On a robot's sprung castor leg, one piece joins the castor to the sliding rod beside it. There is a left and a right leg, mirror images. We need 40 a year, for indoor use.

Datum: the castor's swivel axis, seen from above on the left leg, x outwards, y towards the chassis.
- The castor has an M10 stem 30 long, held from above by a 2 mm washer and an 8.4 mm nut.
- The slide rod is at (−16, 34). Its M10 end reaches 16.5 into this piece.
- A 38 mm coil spring stands around the rod and needs a flat seat.
- An anti-turn pin with a 9.04 mm foot, 17 long, is pressed in at (−16, 69).
- The castor takes shocks of 150 N, up to 60 mm from the rod.
- Screw heads on the chassis begin at y = 85; the battery cover is at x = −61.

Mirror-image legs would normally mean two parts. If every hole goes straight through and both faces are flat, one part serves both sides when turned over, so I keep it a plain plate.

The castor's stem sets the thickness: 30 mm less washer and nut leaves 19.6, so the plate is 19 mm. That also gives the rod's M10 thread its full 16.5 mm and the pin its 17 mm. Strength asks for less: 150 N at 60 mm is 9 N m, about 4 MPa across 38 mm of sound section.

The outline is an 80 × 48 mm head around the swivel with a 48 mm wide tail. The tail leaves 5 mm beside the 38 mm spring and ends at y = 81, short of the screw heads. Corners have a 12 mm radius.

The holes are 10.5 mm for the stem, tapped M10 for the rod and 9 mm for the pin. Milling from 6061 plate places all three in one clamping; anodising protects the surface. The pin's hole must be reamed to 9 H7 in that clamping and plugged during anodising: the 9.04 mm foot then has 0.025 to 0.04 mm of press, which a plain milled hole or the coat would upset.

The model, in FreeCAD:

```python
"""Castor carrier. The origin lies on the swivel axis, half way through."""

import FreeCAD as App
import Part
from FreeCAD import Vector

CLEAR = {3: 3.4, 4: 4.5, 5: 5.5, 10: 10.5}
CASTOR_X = 132
CASTOR_Y = -177
ROD_X, ROD_Y, PIN_Y = 116, -143, -108
CARRIER_L, CARRIER_W, CARRIER_T, CARRIER_R = 80, 48, 19, 12
PIN_HOLE = 9

rod, pin = (ROD_X - CASTOR_X, ROD_Y - CASTOR_Y), (ROD_X - CASTOR_X, PIN_Y - CASTOR_Y)
carrier = Part.makeBox(CARRIER_L, CARRIER_W, CARRIER_T,
                       Vector(-CARRIER_L / 2, -CARRIER_W / 2, -CARRIER_T / 2))
tail = Part.makeBox(CARRIER_W, pin[1] + CARRIER_R, CARRIER_T,
                    Vector(-CARRIER_L / 2, 0, -CARRIER_T / 2))  # the tail under the spring
carrier = carrier.fuse(tail).removeSplitter()
upright = [e for e in carrier.Edges if e.BoundBox.ZLength > CARRIER_T / 2]
carrier = carrier.makeFillet(CARRIER_R, upright)

holes = [
    ((0, 0), CLEAR[10] / 2),
    (rod, 5),  # M10
    (pin, PIN_HOLE / 2),
]
for (x, y), radius in holes:
    carrier = carrier.cut(Part.makeCylinder(radius, CARRIER_T + 2, Vector(x, y, -CARRIER_T / 2 - 1)))

result = carrier
Part.show(result)
```
